At the end of a robot's forearm this body holds the tilting hand and the mitre gears that drive it; its datum is the wrist centre, where the forearm's axis crosses the tilt axis. The forearm's end face, 160 mm behind, has a 94 mm spigot and twelve M6 screws on 106 mm, and a 70 mm gear cartridge enters there, held by four M4 on 83 mm; along the tilt axis, a reducer (spigot 96 mm, case 150 mm, eight M6 on 132 mm) seats 38 mm to one side, and a 46 mm bearing sleeve with six M3 on 59 mm seats 46 mm to the other, with 67 mm mitre gears between. A 6 mm diamond pin in the forearm's end face, 53 mm from its axis, clocks this body, which itself keeps an 8 mm one, 66 mm from the tilt axis, to clock the reducer; drilled marks on body and hand stand in line at the tilt's zero. The hand's bridge, 90 mm wide, swings 81 mm from the tilt axis through 125° each way, the forearm joint carries about 280 N m, and 600 are needed a year, for coolant mist.

Two bores cross at right angles in a body that hangs at the end of the arm. That suggests aluminium A356, sand-cast round one T-shaped core, with only the seats machined.

The neck is about 90 mm across. It has flats 40 mm from its axis, because the bridge's edges pass there at full tilt; 5 mm of wall remains over the cartridge there. Toward the reducer, where the neck is cut back for its case, the wall is only 3 mm behind the disc's face and about 2 mm in a narrow strip just past the disc's edge. The 280 N m stress the neck there to only about 8 MPa, but the strip must hold grease, so the bored castings are to be checked for leaks. Raised pads on the flats meet the bridge just past its range.

On the reducer's side the body widens to a disc of 77 mm radius for the eight M6 threads, 4 mm inside the bridge's sweep. On the other side a 90 mm barrel surrounds a 72 mm gear chamber. It closes to a wall 16 mm thick, bored 46 mm, which gives the pressed sleeve a long seat.

At the forearm joint the most loaded of the twelve screws sees about 4 × 280/(12 × 0.106) = 880 N, little for an M6.

The model, in build123d:

```python
"""Wrist housing."""

import math
from functools import cache
from types import SimpleNamespace as Sizes
from typing import NamedTuple
from build123d import *

class Holes(NamedTuple):
    """A pattern of holes that enter a face. kind: plain, tapped, reamed, or port (tapped with 1 mm pitch for a plug); head: a counterbore's diameter and depth.

    jig: reamed on the drill press, right down to the drill's point. sink: a 90 degree countersink's diameter.
    """
    face: Plane
    at: list
    d: float
    depth: float
    kind: str = "plain"
    through: bool = False
    head: tuple = (0, 0)
    jig: bool = False
    sink: float = 0


def polar(r, angle):
    return r * math.cos(math.radians(angle)), r * math.sin(math.radians(angle))


def bolt_circle(d, count, start=0):
    return [polar(d / 2, start + 360 * k / count) for k in range(count)]


def top(z):
    return Plane((0, 0, z), (1, 0, 0), (0, 0, 1))


def under(z):
    return Plane((0, 0, z), (1, 0, 0), (0, 0, -1))


def far(y):
    """A face that looks along +Y; its first axis is Z, its second X."""
    return Plane((0, y, 0), (0, 0, 1), (0, 1, 0))


def near(y):
    return Plane((0, y, 0), (0, 0, 1), (0, -1, 0))


def rim(r, angle, z):
    """A face that looks outward from the z axis; its first axis is Z."""
    return Plane((*polar(r, angle), z), (0, 0, 1), (*polar(1, angle), 0))


def moved(holes, place):
    return holes._replace(face=Plane(place * holes.face.location))


SHOULDER_HEIGHT = 660
FOREARM_LENGTH = 900
HAND_LENGTH = 175
LEAD = 0.5  # lead-in chamfer
CORD = 2  # O-rings
PITCH = {3: 0.5, 4: 0.7, 5: 0.8, 6: 1, 8: 1.25, 10: 1.5, 12: 1.75, 16: 2, 20: 2.5}
TAP_DRILL = {3: 2.5, 4: 3.3, 5: 4.2, 6: 5, 8: 6.8, 10: 8.5, 12: 10.2, 16: 14}
CLEAR = {3: 3.4, 4: 4.5, 5: 5.5, 6: 6.6, 8: 9, 10: 11, 12: 13.5, 16: 17.5}
DRILL_POINT, JIG_POINT = 140, 118  # carbide drills; those of the drill press
BASE_TOP = 180
SKIRT_LOW = 305
SKIRT_TOP = 322
WALL_FAR = 168
WALL_R = 184
HUB_IN = 172
BEAM_IN = 205
HUB_FLAT = Sizes(angle=90, at=194, length=16)  # on the hub's rim, for the zero mark
ELBOW_LOW = 302
ELBOW_FAR = 184
NOSE_D = 198
NOSE_END = 178
J4_OUTPUT = 220
J4_D = 166
NECK = 160  # from the wrist's flange to its centre
TIP_END, TIP_D, TIP_FLANGE, TIP_SPIGOT, SPIGOT = FOREARM_LENGTH - NECK, 120, 16, 94, 4
TIP_BOLTS = Holes(under(TIP_END - TIP_FLANGE), bolt_circle(106, 12, 15), CLEAR[6], TIP_FLANGE, through=True)
NECK_R, NECK_FLAT, BARREL_R, BARREL_END, DISC_R, DISC_FACE = 44, 40, 45, 46, 77, -38
CARRIER_D, CHAMBER_D, SLEEVE_D = 70, 72, 46
J5_SPIGOT = 96
CHEEK_IN = 48
CHEEK_HALF = 45
J6_BOSS = 65
J6_SEAT = 122
BIG_MITRE = Sizes(module=2, teeth=32, face=9, bore=30, hub=46, land=36, back=52, key=(5, 12), shim=33)
J5_TAPS = Holes(near(DISC_FACE), [polar(66, a + b) for a in range(0, 360, 90) for b in (30, 60)], 6, 13.5, "tapped")
FLANGE_D = 125
TIP_DOWEL = Holes(top(TIP_END), [(53, 0)], 6, 9, "reamed")
J5_DOWEL = Holes(near(DISC_FACE), [(66, 0)], 8, 13, "reamed")
PIN_COLLAR = Sizes(wider=2, thick=1.8, sunk=2)


def zero_mark(face, at=(0, 0)):
    return Holes(face, [at], 3, 2)


SKIRT_HOLE = Holes(top(SKIRT_TOP), [polar(200, -60)], 6, SKIRT_TOP - SKIRT_LOW, through=True)  # a pointer drops through it onto the base's mark
ZERO_MARKS = {"Base": [zero_mark(top(BASE_TOP), *SKIRT_HOLE.at)],
              "Turret": [SKIRT_HOLE, zero_mark(rim(WALL_R - 3, 0, SHOULDER_HEIGHT), (0, 10 - WALL_FAR))],
              "Lower arm": [zero_mark(rim(HUB_FLAT.at, HUB_FLAT.angle, HUB_IN + HUB_FLAT.length / 2)), zero_mark(under(BEAM_IN), (600, 0))],
              "Elbow housing": [zero_mark(rim(ELBOW_LOW - 2, 0, 0), (0, 18 - ELBOW_FAR)), zero_mark(rim(NOSE_D / 2, 0, NOSE_END - 7))],
              "Forearm adapter": [zero_mark(rim(J4_D / 2, 0, J4_OUTPUT + 7))],
              "Wrist housing": [zero_mark(rim(BARREL_R, 0, 0), (0, 6 - BARREL_END))],
              "Tilting body": [zero_mark(rim(CHEEK_HALF, 0, 0), (0, -6 - CHEEK_IN)), zero_mark(rim(J6_BOSS, -45, J6_SEAT - 6))],
              "Tool flange": [zero_mark(rim(FLANGE_D / 2, -45, HAND_LENGTH - 6))]}


def outline(points, plane=Plane.XY):
    """A closed outline through (x, y) or (x, y, corner radius), on a plane."""
    if sum(a[0] * b[1] - b[0] * a[1] for a, b in zip(points, [*points[1:], points[0]])) < 0:
        points = points[::-1]
    face = Face(Wire.make_polygon([(p[0], p[1], 0) for p in points]))
    for x, y, *radius in points:
        if radius and radius[0] > 0:
            face = face.fillet_2d(radius[0], [min(face.vertices(), key=lambda v: math.hypot(v.X - x, v.Y - y))])
    return plane.location * face


def turned(profile, place=Location(), mode=Mode.ADD):
    """Revolves a profile of (radius, z) about the z axis of a place."""
    plane = Plane(place)
    return revolve(outline(profile, Plane(place * Plane.XZ.location)), Axis(plane.origin, plane.z_dir), mode=mode)


def prism(points, plane, height, draft=0, mode=Mode.ADD):
    """Extrudes an outline from a plane; with draft it narrows as it goes."""
    if not draft:
        return extrude(outline(points, plane), height, dir=plane.z_dir, mode=mode)
    face = outline(points, plane)
    return extrude(face if height > 0 else -face, abs(height), taper=draft, mode=mode)


@cache
def wrist_skin(stock=0):
    with BuildPart() as skin:
        turned([(0, -NECK - stock), (TIP_D / 2, -NECK - stock), (TIP_D / 2, -136, 3), (47, -127, 6), (NECK_R, -60), (NECK_R, -5), (0, -5)])
        for side in (1, -1):
            prism([(side * NECK_FLAT, 10), (side * NECK_FLAT, -118), (side * 70, -132), (side * 70, 10)], Plane.XZ.offset(-70), 140, mode=Mode.SUBTRACT)
            prism([(-24, -134, 4), (24, -134, 4), (20, -96, 6), (-20, -96, 6)], Plane.YZ.offset(side * 36), side * 9, 5)  # stop pads, met just past the bend's range
            prism([(DISC_FACE + 2, 0), (DISC_FACE + 2, -DISC_R - 2), (DISC_FACE - 14, -DISC_R - 40), (DISC_FACE - 14, 0)], Plane.YZ.offset(side * 34), -side * 34, 2, Mode.SUBTRACT)
        turned([(0, DISC_FACE - stock), (DISC_R, DISC_FACE - stock), (DISC_R, -21, 3), (65, -19, 2), (63, -6, 4), (BARREL_R + 1, 0, 4), (BARREL_R, BARREL_END + stock), (0, BARREL_END + stock)], Rot(-90, 0, 0))
    return skin.part


def drill(*patterns):
    """Cuts patterns of holes. Threads are drawn at their major diameter; blind holes end in the drill's point."""
    for holes in patterns:
        r, low, (head, sunk) = holes.d / 2, -holes.depth, holes.head
        mouth = [(0, 3), (head / 2, 3), (head / 2, -sunk), (r, -sunk)] if head else [(0, 0.5), (r, 0.5)]
        if holes.sink:
            mouth = [(0, 0.5), (holes.sink / 2 + 0.5, 0.5), (r, r - holes.sink / 2)]
        if holes.through:
            end = [(r, low - 0.5), (0, low - 0.5)]
        elif holes.kind == "plain" or holes.jig:
            end = [(r, low), (0, low - r / math.tan(math.radians(JIG_POINT / 2)))]
        else:
            core, past = (TAP_DRILL[holes.d] / 2, 2 * PITCH[holes.d]) if holes.kind == "tapped" else (r - 0.5, 2) if holes.kind == "port" else (r - 0.1, 1)
            end = [(r, low), (core, low), (core, low - past), (0, low - past - core / math.tan(math.radians(DRILL_POINT / 2)))]
        cutter = Solid.revolve(outline(mouth + end, Plane.XZ), 360, Axis.Z)
        add([holes.face.location * Pos(*at) * cutter for at in holes.at], mode=Mode.SUBTRACT)


def recess(d, depth, face):
    """Cuts a round seat into a face, with a lead-in."""
    turned([(0, -depth), (d / 2, -depth), (d / 2, -LEAD), (d / 2 + LEAD, 0), (0, 0)], face.location, Mode.SUBTRACT)


def tapped(holes, d, depth):
    """The tapped holes behind a pattern of clearance holes."""
    return Holes(holes.face.offset(-holes.depth), holes.at, d, depth, "tapped")


def facing(holes):
    """The same holes in the piece that lies against this face."""
    return holes._replace(face=Plane(holes.face.origin, holes.face.x_dir, -holes.face.z_dir), at=[(x, -y) for x, y in holes.at])


def collared(holes):
    """The holes that keep diamond pins: the collar lies in a counterbore, where the mating piece shuts it in."""
    return holes._replace(head=(holes.d + PIN_COLLAR.wider + 1, PIN_COLLAR.sunk))


CORD_GROOVE = 3
GROOVE_DEPTH = 0.8 * CORD
IN_WRIST = Pos(0, 0, -FOREARM_LENGTH)
CARRIER_LIP, CARRIER_SEAT, CHAMBER_END = SPIGOT + 1 - NECK, 14 - NECK, 30
CHEEK_MOUTH = CHEEK_IN + 2
COLLAR_END = CHEEK_MOUTH - 1
TRUNNION_SCREWS = Holes(top(COLLAR_END), bolt_circle(59, 6, 30), CLEAR[3], COLLAR_END - BARREL_END, through=True, sink=6.9)
TRUNNION_TAPS = moved(tapped(TRUNNION_SCREWS, 3, 8), far(0).location)
CARRIER_BOLTS = Holes(under(CARRIER_LIP), bolt_circle(83, 4, 45), CLEAR[4], CARRIER_SEAT - CARRIER_LIP, through=True, head=(8, 4.5))
CARRIER_TAPS, CARRIER_GROOVE = tapped(CARRIER_BOLTS, 4, 11), CARRIER_D + 2 * CORD_GROOVE
NECK_SEATS = [(under(-NECK), TIP_SPIGOT, CARRIER_SEAT + NECK), (under(CARRIER_SEAT), CARRIER_GROOVE, GROOVE_DEPTH),
              (under(CARRIER_SEAT + GROOVE_DEPTH), CARRIER_D, -CARRIER_SEAT - BIG_MITRE.back)]
NECK_HOLES = [moved(tapped(TIP_BOLTS, 6, 16), IN_WRIST), moved(facing(TIP_DOWEL), IN_WRIST)]


def wrist_room(out=1):  # the mitre gears' chamber
    with BuildPart() as room:
        turned([(0, DISC_FACE - out), (CHAMBER_D / 2, DISC_FACE - out), (CHAMBER_D / 2 - 0.5, CHAMBER_END, 4), (0, CHAMBER_END)], Rot(-90, 0, 0))
        turned([(0, -BIG_MITRE.back), (CARRIER_D / 2 + 0.5, -BIG_MITRE.back), (CARRIER_D / 2 + 0.5, -22, 3), (0, -22)])
    return room.part


with BuildPart() as housing:
    add(wrist_skin())
    add(wrist_room(), mode=Mode.SUBTRACT)
    for face, d, depth in NECK_SEATS:
        recess(d, depth, face)
    recess(J5_SPIGOT, SPIGOT, near(DISC_FACE))
    recess(SLEEVE_D, BARREL_END - CHAMBER_END + 1, far(BARREL_END))
    drill(*NECK_HOLES, CARRIER_TAPS, TRUNNION_TAPS, J5_TAPS, collared(J5_DOWEL), *ZERO_MARKS["Wrist housing"])

result = housing.part
```
